The power switch of a toy robot sits on a board behind the body's rear wall, and a child's fingertip needs something to push from outside. The switch's lever is 2 mm square, stands 4 mm out of the switch's body and moves 2 mm sideways; the wall lies from about 4.1 to 6.3 mm in front of that body, with a window 8 mm wide and 5.2 mm high centred on the lever's travel. The board's edge lies 0.8 mm in front of the switch's body, and the board's top 2.2 mm below the middle of the lever. The board goes in with this piece already on the lever, and crumbs should not see a straight way in through the window. 20,000 are needed yearly.

A knob through the window and a cover behind it can be one small ABS moulding, with no screw or clip.

The knob is 5 x 4.2 mm at its tip and slightly larger at its root. It has nearly 0.5 mm to the window at each end of the 2 mm travel, so the switch's own stops end the movement and not the wall. The piece is 7.3 mm long, and with its back 1 mm from the switch it stands about 2 mm out of the wall: enough for a fingertip, little enough not to be knocked.

Behind the wall a flange of 11.2 x 6.2 mm covers the window. With the lever at one end it still overlaps the far edge by about 0.5 mm.

A square hole 4 mm deep takes the lever over 3 mm. Four ribs stand 0.12 mm into the lever's faces, so the slider presses on by hand and stays on through normal use. The flange reaches down past the board's top and clears the board's edge by 0.2 mm. The hole as drawn doesn't stop the slider there: it runs 1 mm past the lever's end, so a fingertip's push inward can drive the slider on until it rubs on that edge. The hole must be 3 mm deep instead of 4, so that the lever's end stops the slider with the 0.2 mm left. Lever and board vary too, so that gap is still to be checked on the first boards.

CAD program (OpenSCAD, mm):

```openscad
/* Slider. z outward from the back of its flange; four ribs crush on the switch's lever, and the flange is wider than the window. */

$fn = 96;

DRAFT = 1.0;
PLAY = 0.1;
// ribs of a press fit: how far each stands into the other piece, and its radius
CRUSH = 0.12;
CRUSH_RIB = 0.5;
SLIDER = [5, 4.2];
SWITCH_LEVER = [2, 4];
eps = 0.01;

function rise(length, angle = DRAFT) = length * tan(angle);

module rounded_rectangle(size, r) {
    offset(r = r)
        square([size[0] - 2 * r, size[1] - 2 * r], center = true);
}

// A block: size at its top, widening downward by its draft. corner rounds the edges along it.
module pad(at, size, length, corner) {
    more = rise(length);
    translate(at)
        hull() {
            translate([0, 0, -eps])
                linear_extrude(eps)
                    rounded_rectangle(size, corner);
            translate([0, 0, -length])
                linear_extrude(eps)
                    rounded_rectangle([size[0] + 2 * more, size[1] + 2 * more], corner);
        }
}

module lever_pocket() {
    translate([0, 0, -eps])
        linear_extrude(SWITCH_LEVER[1] + eps)
            difference() {
                square(SWITCH_LEVER[0] + PLAY, center = true);
                for (a = [0 : 90 : 270])
                    rotate(a)
                        translate([SWITCH_LEVER[0] / 2 + CRUSH_RIB - CRUSH, 0])
                            circle(CRUSH_RIB);
            }
}

difference() {
    union() {
        linear_extrude(1.4)
            rounded_rectangle([11.2, 6.2], 1);
        pad([0, 0, 7.3], SLIDER, 6.3, corner = 1);
    }
    lever_pocket();
}
```
